- Carries the impeller at one end and the magnet rotor at the other, in a sealed, magnetically driven thermal-oil pump.
- Datum: outer face of the rotor-side bush; positions run toward the impeller.
- Two silicon carbide bushes, bore 12, at 0 to 12 and 21 to 33. Outside each lies a thrust washer, 24 x 10.05 x 1, with 0.2 end play.
- Beyond the washers: rotor hub 24 long and impeller hub 13 long, both bore 10 with a keyway 3 wide, floor 6.4 from the axis. Both must stay tight against their washers.
- Room: the closed shell's floor is 7.8 beyond the rotor hub.
- Oil that is bled into the shell must return to the impeller's eye through the shaft.
- 0.7 N m at 3400 rpm; if the impeller jams, up to about 6 N m, where the magnets slip (estimate).
- Thermal oil, −25 to 200 °C, is the only lubricant.
- 400 a year.

Silicon carbide would soon score a soft journal, so I use 420, a stainless steel that hardens. The shaft is turned from bar; the journal is induction-hardened to 52 HRC and ground to 11.95 mm, 0.05 mm under the bushes. It is 33.4 mm long: 33 mm across the bushes plus 0.2 mm of play at each end. Its shoulders locate the washers.

Each hub sits on a 9.97 mm seat with a 3 mm key, and a nut on M8 x 1 clamps it toward the shoulder. A 6.6 mm relief just inside the hub's end lets the threading tool run out. The stud stands 5 mm past the rotor hub, 2.8 mm short of the shell.

The return passage is drilled from both ends, 4.5 and 4 mm, each under ten diameters deep. Being unequal, they may meet slightly off centre.

The wall is thinnest under the rotor's keyseat, 0.95 mm. Its middle line encloses about 39 mm², so 6 N m gives 6000 / (2 x 39 x 0.95) = 81 MPa.

The part in CadQuery (millimetres):

```python
"""Pump shaft. Hollow, so that the bleed oil returns to the impeller's eye.
z runs toward the impeller; the brief's datum, the outer face of the rotor-side bush, lies at z = 61."""

import cadquery as cq

LEAD_IN = 0.5  # chamfer of turned pieces
BEARINGS_AT = (63, 92)
BUSH_COLLAR = 2
END_PLAY = 0.2
THRUST_T = 1
JOURNAL_D, SEAT_D, SHAFT_THREAD, STUD_L, SHAFT_RELIEF, RELIEF_L = 11.95, 10, (8, 1), 5, 6.6, 2
SHAFT_BORES, BORE_STEP_AT = (4.5, 4), 74.5  # drilled from the rotor's end, and from the impeller's
JOURNAL = (BEARINGS_AT[0] - BUSH_COLLAR - END_PLAY, BEARINGS_AT[1] + BUSH_COLLAR + END_PLAY)
HUB_L = 24
HUB_AT, IMPELLER_AT = JOURNAL[0] - THRUST_T - HUB_L, JOURNAL[1] + THRUST_T
IMPELLER_HUB_L = 13
NUTS_AT = (HUB_AT, IMPELLER_AT + IMPELLER_HUB_L)
SHAFT_KEY, KEY_FLOOR, SHAFT_KEYS_AT = (3, 8), 3.2, (HUB_AT + HUB_L / 2, IMPELLER_AT + 5)


def turn(*points):
    """Revolves the outline (radius, z) about z."""
    return cq.Workplane("XZ").polyline(points).close().revolve(360, (0, 0), (0, 1))


def keyseats(width, length, floor, spots):
    """Round-ended keyseats on the +y side of a shaft."""
    return (
        cq.Workplane("ZX", origin=(0, floor, 0))
        .pushPoints([(z, 0) for z in spots])
        .slot2D(length, width)
        .extrude(width)
    )


journal, seat, screw, relief = JOURNAL_D / 2, (SEAT_D - 0.03) / 2, SHAFT_THREAD[0] / 2, SHAFT_RELIEF / 2
shaft = cq.Workplane("XY", origin=(0, 0, JOURNAL[0])).circle(journal).extrude(JOURNAL[1] - JOURNAL[0])
for out, shoulder, nut in zip((-1, 1), JOURNAL, NUTS_AT):
    step, end = nut - out * RELIEF_L, nut + out * STUD_L
    shaft = shaft.union(
        turn(
            (0, shoulder),
            (seat, shoulder),
            (seat, step - out * LEAD_IN),
            (seat - LEAD_IN, step),
            (relief, step),
            (relief, nut),
            (screw, nut),
            (screw, end - out * 0.7),
            (screw - 0.7, end),
            (0, end),
        )
    )
for bore, way in zip(SHAFT_BORES, (-1, 1)):
    shaft = shaft.cut(
        cq.Workplane("XY", origin=(0, 0, BORE_STEP_AT)).circle(bore / 2).extrude(way * (NUTS_AT[1] - NUTS_AT[0]))
    )
shaft = shaft.cut(keyseats(*SHAFT_KEY, KEY_FLOOR, SHAFT_KEYS_AT))

result = shaft
```
